An inspection camera rides on a robot's tool flange inside a square case. This part closes the case's rear end. Datum: camera axis, seen from behind, x right and y up; mm.

- Case end: 150 square, corners cut by 7; M3 threads at (±45, ±70) and (±70, ±45).
- The camera stands on a shelf that enters from behind: 80 wide and 15 thick, its top at y −40. The case, with this part already on it, slides over the shelf from the front and must not touch it. Two Ø4 pins at x 0 stand 4 above the shelf's top, and this part must pass over them too. The camera follows from the front, held above the pins until its sockets are through, and is then set down on them.
- Two camera sockets, Ø15, at (−26, −14) and (−8, −24), stick out through the rear and need room for their plugs.
- Heated hall with dust; the case is ventilated, not sealed.
- Light handling loads only. 300 a year.

Shelf and sockets both pass through the rear end, and the openings must suit a case that slides on. One joined cut-out does it. The lower part is 81 × 16 mm and clears the shelf by 0.5 mm all round. From its top edge a window 41 mm wide rises to y −2 and gives the sockets at least 3.5 mm on every side. It also lets the pins through, 1 mm clear of its right edge, and its 4.5 mm over the higher socket lets the camera come in above the 4 mm pins.

The plate is 3 mm aluminium sheet, laser-cut in one pass and left flat. 5052 needs no tooling at this volume and takes paint well. Its outline follows the case, with the same 7 mm corners, so no edge stands out.

Eight 3.4 mm holes match the case's threads. A further slot, 56 × 18 mm, lies 19 mm above the axis.

The model, in CadQuery:

```python
"""Camera back."""

import cadquery as cq

CLEAR = {3: 3.4, 4: 4.5, 5: 5.5, 6: 6.6, 8: 9, 10: 11, 16: 18}


def corners(x, y, centre=(0, 0)):
    return [(centre[0] + i * x, centre[1] + j * y) for i, j in ((1, 1), (-1, 1), (-1, -1), (1, -1))]


BRACKET_W = 80
SHELF_T = 15
CASE = 150
CASE_CHAMFER = 7
CASE_Z = 80
CASE_PLATE = 3
CASE_SCREWS = [*corners(45, 70), *corners(70, 45)]
REAR_SLOT, REAR_WINDOW = (56, 18, 19), (-38, 3, -2)  # length, width, height; left, right, top


def octagon(size, corner):
    half = size / 2
    return [(x, y) for k in range(4) for x, y in (turn((half, half - corner), k), turn((half - corner, half), k))]


def turn(point, quarters):
    return turn((-point[1], point[0]), quarters - 1) if quarters else point


shelf, half, (left, right, top) = BRACKET_W / 2 - CASE_Z + 0.5, BRACKET_W / 2 + 0.5, REAR_WINDOW

plate = (
    cq.Workplane("XY")
    .polyline(octagon(CASE, CASE_CHAMFER))
    .close()
    .pushPoints(CASE_SCREWS)
    .circle(CLEAR[3] / 2)
    .pushPoints([(0, REAR_SLOT[2])])
    .slot2D(*REAR_SLOT[:2])
    .polyline([
        (-half, shelf - SHELF_T - 1),
        (half, shelf - SHELF_T - 1),
        (half, shelf),
        (right, shelf),
        (right, top),
        (left, top),
        (left, shelf),
        (-half, shelf),
    ])
    .close()
    .extrude(CASE_PLATE)
)

result = plate
```
